Ahead of a guide roller, something soft must wipe chips off a hardened steel track and leave an oil film, at up to 3 m/s. The track is the edge of a 20 mm thick bar: two 45° flanks, each 8 mm deep, with a 4 mm flat crest between them. The piece slides in a pocket 10.4 mm along the track and 22.4 mm across it, which opens 5 mm below the crest and leaves room up to 15 mm above it. A spring presses it on through a loose aluminium plate, 9.5 x 21.5 mm and 1 mm thick, with 6 N, falling to 4 N after 2.5 mm of wear, and oil arrives from the spring's side through a hole in the plate. Consumption is 600 a year plus spares.

Felt holds oil, catches fine chips and cannot scratch the track. A steel-rule die blanks it from 10 mm sheet, which is cheap for a piece that is thrown away when worn.

At 22 x 10 mm it has 0.4 mm of play in the pocket, so the spring can push it after its own wear. A right-angled notch, 20 mm wide and 10 mm deep, matches the flanks and covers them from root to crest. The notch's point lies 2 mm above the flat crest, so a new felt presses on the flanks, where the roller runs, and not on the crest. The total height of 20 mm leaves 10 mm of solid felt over the notch, which stores oil and passes on to the flanks the push that the plate has spread.

The model, in FreeCAD:

```python
"""Wiper felt. y = 0 is its underside, at the root of the flanks, 8 mm below the crest.
RAIL_OUT, VEE_APEX and FELT_LOW are heights from the middle of the beam that carries the bar."""

import FreeCAD as App
import Part
from FreeCAD import Vector

RAIL_T = 20
RAIL_OUT = 101
VEE = 8  # each flank of the 90 degree track
VEE_APEX = RAIL_OUT - VEE + RAIL_T / 2
FELT_T, FELT_W, FELT_H, FELT_LOW = 10, 22, 20, RAIL_OUT - VEE  # it covers both flanks from root to crest

notch = VEE_APEX - FELT_LOW
profile = [
    (-FELT_W / 2, 0),
    (-notch, 0),
    (0, notch),
    (notch, 0),
    (FELT_W / 2, 0),
    (FELT_W / 2, FELT_H),
    (-FELT_W / 2, FELT_H),
]
points = [Vector(x, y, -FELT_T / 2) for x, y in profile]
felt = Part.Face(Part.makePolygon(points + points[:1])).extrude(Vector(0, 0, FELT_T))

result = felt
Part.show(result)
```
